- Keeps the inner rings of two ball bearings apart on a drone motor's shaft.
- Shaft: 15 mm, ground.
- Bearings: 6002. Their inner rings are 20.4 mm across at the face and stand 9 mm apart.
- Round it, fixed, lies the spacer of the outer rings: bore 28 mm, also 9 mm long.
- An M6 screw in the shaft's end clamps rings and spacer together with about 6 kN.
- Turns with the shaft, up to 4,900 rpm.
- One per motor and four motors per aircraft: 12,000 a year.

The length decides whether the bearings run freely. If this ring is shorter than the outer one, the clamp screw loads the balls sideways. Both are 9 mm, so I turn them to the same length stop and face both ends true.

The bore is 15.2 mm, which slides over the ground shaft without scoring it. The outside is 19 mm: inside the inner ring's face, so it can't touch a seal, and 4.5 mm clear of the fixed spacer.

With 0.3 mm chamfers on the outer edges, each end bears on 84 mm². The clamp makes 6,000 / 84 = 71 MPa there, well within 6061-T6. Steel would also do, but it adds weight for no gain. I leave the ring bare, as a coating would only add scatter to the length.

The model, in build123d:

```python
"""Inner spacer."""

from build123d import *

PITCH = {3: 0.5, 4: 0.7, 5: 0.8, 6: 1, 8: 1.25, 12: 1}
BEARING_W = 9
BEARINGS_Z = (46, 64)
SHAFT_D = 15


def facing(at, way):
    """A place whose z axis points the given way."""
    return Plane(origin=at, z_dir=way).location


def outline(points, radius=0):
    turning = sum(a[0] * b[1] - a[1] * b[0] for a, b in zip(points, points[1:] + points[:1]))
    with BuildSketch(mode=Mode.PRIVATE) as sketch:
        Polygon(*(points if turning > 0 else points[::-1]), align=None)
        if radius:
            fillet(sketch.vertices(), radius)
    return sketch.sketch.face()


def turned(profile):
    """A profile of (radius, z) revolved about z."""
    return Solid.revolve(Plane.XZ * outline(profile), 360, Axis.Z)


def sleeve(bore, d, z0, z1, edge=0):
    """The profile of a ring, with its outer edges chamfered."""
    outer = [(d / 2 - edge, z0), (d / 2, z0 + edge), (d / 2, z1 - edge), (d / 2 - edge, z1)] if edge else [(d / 2, z0), (d / 2, z1)]
    return [(bore / 2, z0), *outer, (bore / 2, z1)]


def cut(*solids):
    add(list(solids), mode=Mode.SUBTRACT)


def pilot_depth(hole):
    return hole.depth + 1.7 * PITCH[hole.d]


def drill(holes):
    """Cuts holes with their drill points; a tapped one is drawn at the thread's major diameter."""
    tools = []
    for hole in holes:
        r, depth = hole.d / 2, hole.depth
        profile = [(0, 0), (r + hole.edge, 0), *[(r, hole.edge)] * (hole.edge > 0), (r, depth)]
        if hole.kind == "tap":
            r, depth = r - PITCH[hole.d] / 2, pilot_depth(hole)
            profile += [(r, hole.depth), (r, depth)]
        tools.append(facing(hole.at, hole.along) * turned(profile + [(0, depth + (0 if hole.kind == "flat" else 0.6 * r))]))
    cut(*tools)


SPACER_L = BEARINGS_Z[1] - BEARINGS_Z[0] - BEARING_W
INNER_SPACER = sleeve(SHAFT_D + 0.2, 19, 0, SPACER_L, 0.3)
profile = INNER_SPACER
holes = ()

with BuildPart() as part:
    revolve(Plane.XZ * outline(profile), Axis.Z)
    if holes:
        drill(holes)

result = part.part
```
